Eight rangefinders on an indoor aircraft stand on this ring, 45° apart, with a hub board in the middle. The datum is the centre of the underside, with x along a side of the hub. Beams are 24 mm up, at 22.5° and every 45° on. Each rangefinder has two ears with vertical 2.4 mm holes, 55.75 mm out and 19.2 mm either side, from 21.75 to 26.25 mm height. It also has a foot lug 2.2 mm high with such a hole, 53.7 mm out, its underside at 5.9 mm. The hub is 50 mm square, with 2.4 mm holes on a 44 mm square. A clamp ring lies on the ears, with 2.4 mm holes above theirs and four 2.2 mm screws 49.5 mm out, on the axes. Four M3 seats for the ring lie 43 mm out on the diagonals. All told it carries about 0.1 kg, and 20 are needed a year.

Twenty-six small upright pins and eight open arches in one piece suit sintered PA12, which needs no supports and no mould.

A seat 12 mm wide stands under each rangefinder. Two arch legs 3 mm thick rise from it to the ears and leave the back of the sensor open for its ribbon. Slotted spokes 2.5 mm thick run in from the seats and meet in pairs at the M3 holes.

Pins of 1.8 mm locate the 2.4 mm holes with 0.3 mm a side. The ear pins step down to 1.3 mm, 0.5 mm below the ear's top. That leaves 1.1 mm of room in the clamp ring, which matters because opposite pins are 118 mm apart and two sintered rings never shrink alike.

The screw tabs end at 26.05 mm, 0.2 mm below the ears, so the screws pull the clamp onto the ears first. Bosses 5.5 mm high lift the hub. Two take screws and two have pins.

The part in FreeCAD (millimetres):

```python
"""Lower ring."""

import math
import FreeCAD as App
import Part
from FreeCAD import Vector

PLAY = 0.3  # a side, between printed pieces
LEAD_IN = 0.3
CLEAR_M2 = 2.4
CLEAR_M3 = 3.4
PILOT_22 = 1.75  # for 2.2 mm thread-forming screws
SENSORS, SENSOR_R = 8, 56.5
SENSOR_BOARD = (31.2, 25.4, 1)
CARRIER_WALL = 1.2
CARRIER_W = SENSOR_BOARD[0] + 2 * (PLAY + CARRIER_WALL)
EAR_X, EAR, EAR_Z = 19.2, (5, 4.5, 4.5), -0.75
LUG, LUG_Z = (7, 2.2, 6), -2.8
PIN_D = 1.8  # locates a carrier between the rings
RING_TURN = 180 / SENSORS
BEAM_H = 24
RING_IN, RING_OUT, ARCH_T = 50.5, 65, 3
SEAT_W, SEAT_OUT = 12, 58
SEAT_H = BEAM_H - CARRIER_W / 2 + CARRIER_WALL - LUG[1]
SADDLE_Z = 18.5
RING_SEAM = 24.5
EAR_BOTTOM, EAR_TOP = BEAM_H - EAR[1] / 2, BEAM_H + EAR[1] / 2
RING_TAB, RING_SCREW_R = (11, 12), 49.5
PIN_TIP_D, PIN_TIP_L, PIN_SHOULDER = 1.3, 1.5, 0.5  # the tip ends so far above the ear, the shoulder so far inside it
RING_NIP = 0.2  # the screws draw the upper ring this far down on the ears before it seats
SPOKE_T, RING_MOUNT_R = 2.5, 43
SPOKE = ((19, 19), (50, 15), (46, 25), (38, 24.5), (35, 27), (33.5, 33.5))
SPOKE_SLOT = ((27, 21), (46, 17.8), (44, 22.6))
HUB_HOLES = 44
HUB_BOSS_H = 5.5

reach = CARRIER_W / 2 + PLAY


def polar(r, angle):
    return r * math.cos(math.radians(angle)), r * math.sin(math.radians(angle))


def turned(x, y, angle):
    c, s = polar(1, angle)
    return x * c - y * s, x * s + y * c


def pair(x, y):
    return [(x, y), (x, -y)]


def around(shape, count, start=0):
    """Copies of a shape, evenly spaced about the ring's axis."""
    return [shape.rotated(Vector(0, 0, 0), Vector(0, 0, 1), start + 360 / count * k) for k in range(count)]


def prism(points, z, height):
    corners = [Vector(x, y, z) for x, y in points]
    return Part.Face(Part.makePolygon(corners + corners[:1])).extrude(Vector(0, 0, height))


def round_uprights(solid, radius):
    return solid.makeFillet(radius, [e for e in solid.Edges if e.BoundBox.ZLength > 1])


def saddles(inside, top):
    """The eight wedges between the carriers, outside an octagon."""
    corner = Vector(inside / math.cos(math.radians(RING_TURN)), 0, SADDLE_Z)
    x, y = turned(inside, -reach, RING_TURN)
    inner = [Vector(x, y, SADDLE_Z), Vector(x, -y, SADDLE_Z)]
    x, y = turned(math.sqrt(RING_OUT**2 - reach**2), -reach, RING_TURN)
    outer = [Vector(x, y, SADDLE_Z), Vector(x, -y, SADDLE_Z)]
    sides = Part.makePolygon([outer[1], inner[1], corner, inner[0], outer[0]])
    rim = Part.Arc(outer[0], Vector(RING_OUT, 0, SADDLE_Z), outer[1]).toShape()
    wedge = Part.Face(Part.Wire(sides.Edges + [rim])).extrude(Vector(0, 0, top - SADDLE_Z))
    return around(wedge, SENSORS)


def ear_pins():
    return [turned(x, y, RING_TURN * (2 * k + 1)) for k in range(SENSORS) for x, y in pair(SENSOR_R + EAR_Z, EAR_X)]


def locating_pin(d, length):
    pin = Part.makeCylinder(d / 2, length)
    return pin.makeChamfer(LEAD_IN, [e for e in pin.Edges if e.BoundBox.ZMin > length / 2])


# two arch legs rise from each seat, behind the sensor's board
apex = (RING_IN + ARCH_T) * math.tan(math.radians(RING_TURN))
outline = [(SEAT_W / 2 - 1, 0), (SEAT_W / 2, 0), (apex, SADDLE_Z), (apex, EAR_BOTTOM - 1), (reach - 1, EAR_BOTTOM - 1),
           (SEAT_W / 2 - 1, SEAT_H)]
corners = [Vector(RING_IN, y, z) for y, z in outline]
leg = Part.Face(Part.makePolygon(corners + corners[:1])).extrude(Vector(ARCH_T, 0, 0))
pieces = around(leg, SENSORS, RING_TURN)
pieces += around(leg.mirror(Vector(0, 0, 0), Vector(0, 1, 0)), SENSORS, RING_TURN)

seat = Part.makeBox(SEAT_OUT - RING_IN, SEAT_W, SEAT_H, Vector(RING_IN, -SEAT_W / 2, 0))
pieces += around(seat, SENSORS, RING_TURN)
pieces += saddles(RING_IN, EAR_BOTTOM)
pieces += saddles(SENSOR_R + EAR_Z + EAR[2] / 2 + PLAY, RING_SEAM)

tab_h = EAR_TOP - RING_NIP - SADDLE_Z
tab = Part.makeBox(*RING_TAB, tab_h, Vector(RING_SCREW_R + 1.5 - RING_TAB[0] / 2, -RING_TAB[1] / 2, SADDLE_Z))
tab = round_uprights(tab, 1)
octagon_r = (RING_IN + ARCH_T - 2 * PLAY) / math.cos(math.radians(RING_TURN))
tab = tab.common(prism([polar(octagon_r, 2 * RING_TURN * k) for k in range(SENSORS)], SADDLE_Z, tab_h))
tab = tab.cut(Part.makeCylinder(PILOT_22 / 2, tab_h, Vector(RING_SCREW_R, 0, SADDLE_Z)))
pieces += around(tab, 4)

# a slotted spoke from each seat to the nearest corner of the hub
spoke = prism(SPOKE, 0, SPOKE_T).cut(round_uprights(prism(SPOKE_SLOT, 0, SPOKE_T), 0.6))
spokes = spoke.fuse(spoke.mirror(Vector(0, 0, 0), Vector(1, -1, 0))).removeSplitter()
spokes = spokes.cut(Part.makeCylinder(CLEAR_M3 / 2, SPOKE_T, Vector(*polar(RING_MOUNT_R, 45), 0)))
pieces += around(spokes, 4)

boss = Part.makeCylinder(2.6, HUB_BOSS_H, Vector(HUB_HOLES / 2, HUB_HOLES / 2, 0))
pieces += around(boss, 4)
hub_pin = locating_pin(CLEAR_M2 - 2 * PLAY, 2).translated(Vector(-HUB_HOLES / 2, HUB_HOLES / 2, HUB_BOSS_H))
pieces += around(hub_pin, 2)

for x, y in ear_pins():
    pieces.append(locating_pin(PIN_D, EAR[1] - PIN_SHOULDER).translated(Vector(x, y, EAR_BOTTOM)))
    pieces.append(locating_pin(PIN_TIP_D, EAR[1] + PIN_TIP_L).translated(Vector(x, y, EAR_BOTTOM)))
pieces += around(locating_pin(PIN_D, LUG[1]).translated(Vector(SENSOR_R + LUG_Z, 0, SEAT_H)), SENSORS, RING_TURN)

ring = pieces[0].multiFuse(pieces[1:]).removeSplitter()
pilot = Part.makeCylinder(PILOT_22 / 2, HUB_BOSS_H + 2, Vector(HUB_HOLES / 2, HUB_HOLES / 2, -1))
for hole in around(pilot, 2):
    ring = ring.cut(hole)

result = ring
Part.show(result)
```
